Where a 9.6 mm harness leaves the hollow forearm joint of our robot it has to be tied down, because everything behind that point twists by ±270°. I'd like a small holder for the tie.

Datum: the joint's axis, and the flat flange the harness comes out of. The flange has a 16 mm hole, and M3 screws at (±12, 15) that hold it down and may hold your part too. The harness should carry on straight along the axis. A cable tie up to 3.6 mm wide goes round it and must not slip off the holder if it works a little loose. We will push a rubber cap with a 0.8 mm wall over any edge the wires touch.

A motor fills the space at x below -3.7, starting 16.3 mm above the flange. Valves stand at x above 17. Dry, indoors, 1,500 a year.

The harness needs a firm tongue beside it, parallel to the axis. One bent strip gives that: 1.5 mm DC01 sheet, laser cut, bent once and zinc plated.

The foot is 34 x 9.5 mm and shares the two flange screws at (±12, 15), so it needs no threads of its own. The tongue is 8 mm wide and rises to 16 mm. Its near face stands 6 mm from the axis. The harness's 4.8 mm radius and the cap's 0.8 mm add up to 5.6, so the wires run on almost straight.

Two notches, 4 mm long and 1.5 mm deep, hold the tie behind a 4 mm head. A tie that has worked a little loose still catches on the head.

The tongue is set 2 mm off centre, toward positive x. Its edge is then at -2 mm, and even with the rubber cap on it passes the motor.

The model, in build123d:

```python
"""Tie bracket."""

import math
from collections import namedtuple
from build123d import *

Flat = namedtuple("Flat", "name side level top corners")
Pocket = namedtuple("Pocket", "name side level top outline")
Bore = namedtuple("Bore", "name side level top d at lead", defaults=((0, 0), 0))
Groove = namedtuple("Groove", "name side level top at radius width angles")
Drilled = namedtuple("Drilled", "name side level points d depth head top sink", defaults=(0, None, 0))
Tapped = namedtuple("Tapped", "name side level points d depth")


def polar(d, angles, at=(0, 0)):
    """Points on a circle of diameter d."""
    return [(at[0] + d / 2 * math.cos(math.radians(a)), at[1] + d / 2 * math.sin(math.radians(a))) for a in angles]


def oblong(u0, v0, u1, v1, r):
    return [(u0, v0, r), (u1, v0, r), (u1, v1, r), (u0, v1, r)]


PITCH = {2: 0.4, 2.5: 0.45, 3: 0.5, 4: 0.7, 5: 0.8, 8: 1.25}
CLEAR = {2: 2.4, 2.5: 2.9, 3: 3.4, 4: 4.5, 5: 5.5, 8: 9}  # ISO 273, medium
SINK_M3 = 6.72  # ISO 10642
DRILL_POINT = 140
TAP_RUNOUT = 3  # pitches drilled past a thread
J4_SLEEVE_SCREWS = [(x, y) for y in (15, -15) for x in (-12, 12)]
TIE_WAY, TIE_NOTCH, TONGUE_HEAD = 4, 1.5, 4  # for a tie of up to 3.6 mm
BRACKET_T, BRACKET_TONGUE = 1.5, (6, 8, 13)  # in the forearm; the tongue's near face from the axis, width, straight length
SIDES = {"+X": (1, 0, 0), "-X": (-1, 0, 0), "+Y": (0, 1, 0), "-Y": (0, -1, 0), "+Z": (0, 0, 1), "-Z": (0, 0, -1)}


def point(side, level, p):
    xyz = list(p[:2])
    xyz.insert("XYZ".index(side[-1]), level)
    return Vector(*xyz)


def spot(side, level, p=(0, 0)):
    """A place on a face, with its z axis pointing out of that side."""
    return Plane(point(side, level, p), x_dir=(0, 1, 0) if side[1] == "X" else (1, 0, 0), z_dir=SIDES[side]).location


def spots(side, level, points):
    return [spot(side, level, p) for p in points]


def corners_of(outline):
    """For each corner of an outline: where its arc starts, its middle, its end and its centre."""
    found = []
    for before, corner, after in zip(outline[-1:] + outline[:-1], outline, outline[1:] + outline[:1]):
        p, r = Vector(*corner[:2]), corner[2]
        a, b = (Vector(*before[:2]) - p).normalized(), (Vector(*after[:2]) - p).normalized()
        half, inward = math.acos(a.dot(b)) / 2, (a + b).normalized()
        found.append([tuple(v)[:2] for v in (p + a * r / math.tan(half), p + inward * (r / math.sin(half) - r), p + b * r / math.tan(half), p + inward * r / math.sin(half))])
    return found


def wire(axis, level, outline):
    corners, edges = [[point(axis, level, p) for p in c] for c in corners_of(outline)], []
    for (start, middle, end, _), following in zip(corners, corners[1:] + corners[:1]):
        if (end - start).length > 1e-6:
            edges.append(Edge.make_three_point_arc(start, middle, end))
        if (following[0] - end).length > 1e-6:
            edges.append(Edge.make_line(end, following[0]))
    return Wire(edges)


def grown(outline, by):
    """An anticlockwise outline moved outward."""
    out = []
    for before, corner, after in zip(outline[-1:] + outline[:-1], outline, outline[1:] + outline[:1]):
        p = Vector(*corner[:2])
        a, b = (p - Vector(*before[:2])).normalized(), (Vector(*after[:2]) - p).normalized()
        p += Vector(a.Y + b.Y, -a.X - b.X) * by / (1 + a.dot(b))
        out.append((p.X, p.Y, corner[2] and corner[2] + by * math.copysign(1, a.cross(b).Z)))
    return out


def prism(axis, start, end, outline, draft=0):
    """An outline drawn from start to end along an axis, widening by the draft angle."""
    if draft:
        return Solid.make_loft([wire(axis, start, outline), wire(axis, end, grown(outline, abs(end - start) * math.tan(math.radians(draft))))], True)
    return Solid.extrude(Face(wire(axis, start, outline)), point(axis, end - start, (0, 0)))


def block(x0, x1, y0, y1, z0, z1):
    return Solid.make_box(abs(x1 - x0), abs(y1 - y0), abs(z1 - z0), Plane((min(x0, x1), min(y0, y1), min(z0, z1))))


def lathed(profile):
    """A solid of revolution about z from corners (diameter, z)."""
    return Solid.revolve(Face(Wire.make_polygon([(d / 2, 0, z) for d, z in profile])), 360, Axis.Z)


def tap_drill(d):
    return round(d - PITCH[d] + 1e-6, 2)


def cutters(f):
    """The solids that a machined feature takes away."""
    if isinstance(f, Flat):
        return [prism(f.side, f.level, f.top, oblong(*f.corners, 0))]
    if isinstance(f, Pocket):
        return [prism(f.side, f.level, f.top, f.outline)]
    if isinstance(f, Bore):
        h = abs(f.top - f.level)
        mouth = [(f.d, h - f.lead), (f.d + 2 * f.lead, h)] if f.lead else [(f.d, h)]
        return [spot(f.side, f.level, f.at) * lathed([(0, 0), (f.d, 0), *mouth, (0, h)])]
    if isinstance(f, Groove):
        spine = polar(2 * f.radius, (f.angles[0], sum(f.angles) / 2, f.angles[1]), f.at)
        return [Solid.extrude(Face(bean(f.level, spine, f.width / 2, f.side)), point(f.side, f.top - f.level, (0, 0)))]
    cone = 0.5 / math.tan(math.radians(DRILL_POINT / 2))
    if isinstance(f, Drilled):
        h = abs(f.top - f.level) if f.head else 0
        mouth = [(0, h), (f.head, h), (f.head, 0), (f.d, 0)] if f.head else [(0, 0), (f.sink, 0), (f.d, (f.d - f.sink) / 2)] if f.sink else [(0, 0), (f.d, 0)]
        profile = [*mouth, (f.d, -f.depth), (0, -f.depth - cone * f.d)]
    else:
        core, deep = (tap_drill(f.d), f.depth + TAP_RUNOUT * PITCH[f.d]) if isinstance(f, Tapped) else (round(f.d - 0.2, 1), f.depth + 1)
        profile = [(0, 0), (f.d, 0), (f.d, -f.depth), (core, -f.depth), (core, -deep), (0, -deep - cone * core)]
    return [place * lathed(profile) for place in spots(f.side, f.level, f.points)]


def machine(*features):
    """Takes machined features off the part that is being built."""
    for feature in features:
        add(cutters(feature), mode=Mode.SUBTRACT, clean=False)


def bean(level, spine, r, axis="Y"):
    """A curved slot of half width r at that level, along the arc through three points."""
    arc = Edge.make_three_point_arc(*(point(axis, level, p) for p in spine))
    left, right = ([arc @ t + (arc % t).cross(point(axis, way * r, (0, 0))) for t in (0, 0.5, 1)] for way in (1, -1))
    return Wire([Edge.make_three_point_arc(*left), Edge.make_three_point_arc(left[2], arc @ 1 + (arc % 1) * r, right[2]),
                 Edge.make_three_point_arc(*right[::-1]), Edge.make_three_point_arc(right[0], arc @ 0 - (arc % 0) * r, left[0])])


Tongue = namedtuple("Tongue", "at heading width length angle")
Sheet = namedtuple("Sheet", "t outline holes threads slots sinks tongue", defaults=((), (), (), (), None))
TIE_BRACKET = Sheet(BRACKET_T, oblong(-17, 10.5, 17, 20, 2), holes=[(p, CLEAR[3]) for p in J4_SLEEVE_SCREWS[:2]], tongue=Tongue((2, BRACKET_TONGUE[0] + 2 * BRACKET_T), -90, *BRACKET_TONGUE[1:], 90))


def tongue_outline(tongue):
    """From the bend to the tip, which lies on x = 0, and back."""
    half, head, neck = tongue.width / 2, -TONGUE_HEAD, -TONGUE_HEAD - TIE_WAY
    edge = [(-tongue.length, -half, 0), (neck, -half, 0.5), (neck, TIE_NOTCH - half, 0.5), (head, TIE_NOTCH - half, 0.5), (head, -half, 0), (0, -half, 0)]
    return edge + [(x, -y, r) for x, y, r in edge[::-1]]


def tongue_end(sheet):
    """The middle of a tongue's tip: x runs on along it, and z comes out of the sheet's upper face."""
    tongue, radius = sheet.tongue, math.copysign(1.5 * sheet.t, sheet.tongue.angle)
    return Pos(*tongue.at, sheet.t / 2 + radius) * Rot(0, 0, tongue.heading) * Rot(0, -tongue.angle, 0) * Pos(tongue.length, 0, -radius)


sheet = TIE_BRACKET
cutouts = ()

t = sheet.t
with BuildPart() as piece:
    with BuildSketch():
        add(Face(wire("Z", 0, sheet.outline)))
        for at, d, *_ in (*sheet.holes, *sheet.threads):
            with Locations(at):
                Circle(d / 2, mode=Mode.SUBTRACT)
        for at, width, travel, angle in sheet.slots:
            with Locations(at):
                SlotCenterToCenter(travel, width, angle, mode=Mode.SUBTRACT)
        for outline in cutouts:
            add(Face(wire("Z", 0, outline)), mode=Mode.SUBTRACT)
    extrude(amount=t)
    if sheet.sinks:
        machine(Drilled("countersunk holes", "+Z", t, sheet.sinks, CLEAR[3], t + 1, sink=SINK_M3))
    if tongue := sheet.tongue:  # the harness is tied to it
        start, half, way = Pos(*tongue.at) * Rot(0, 0, tongue.heading), tongue.width / 2, math.copysign(1, tongue.angle)
        bend = Solid.revolve(Face(wire("X", 0, oblong(-half, 0, half, t, 0))), abs(tongue.angle), Axis((0, 0, t / 2 + way * 1.5 * t), (0, -way, 0)))
        add([start * block(-3, 0, -half, half, 0, t), start * bend, tongue_end(sheet) * prism("Z", -t / 2, t / 2, tongue_outline(tongue))])

result = piece.part
```
